- A small flying toy holds its height by air pressure. This part shields the pressure sensor from gusts of its propellers, while slow changes of pressure still get through.
- The sensor is 2.5 x 2 mm and 0.95 mm high, soldered on a flat circuit board, with its port on top.
- Measured from the sensor's middle, the board ends 2.6 mm ahead. A socket stands 3.1 mm to one side and a screw boss 2.8 mm to the other. An aerial wire passes 3 mm behind.
- The cover is at least 5.8 mm above the board.
- It carries no load but must stay put in falls and vibration.
- Nothing may block the port.
- 200,000 a year.

Air has to seep through slowly, which points to open-cell foam; a closed-cell pad would seal the port.

The pad is a plain block, 4.6 x 4.6 mm and 4 mm high, blanked from strip on a steel-rule die. A flat strip needs no recess for the sensor: the foam simply gives by the sensor's 0.95 mm and still covers it by about 3 mm.

The 4.6 mm side leaves a rim of 1.05 mm along two sides of the sensor and 1.3 mm along the others. Adhesive goes on that rim only, so the port stays free. At 2.3 mm from the middle, the pad clears the board's edge, the socket and the boss. The corners have a 0.5 mm radius.

The model, in CadQuery:

```python
"""Barometer pad."""

import cadquery as cq

BARO_PAD = (4.6, 4.6, 4)
BARO_PAD_R = 0.5

result = (
    cq.Workplane("XY")
    .box(*BARO_PAD, centered=(True, True, False))
    .edges("|Z")
    .fillet(BARO_PAD_R)
)
```
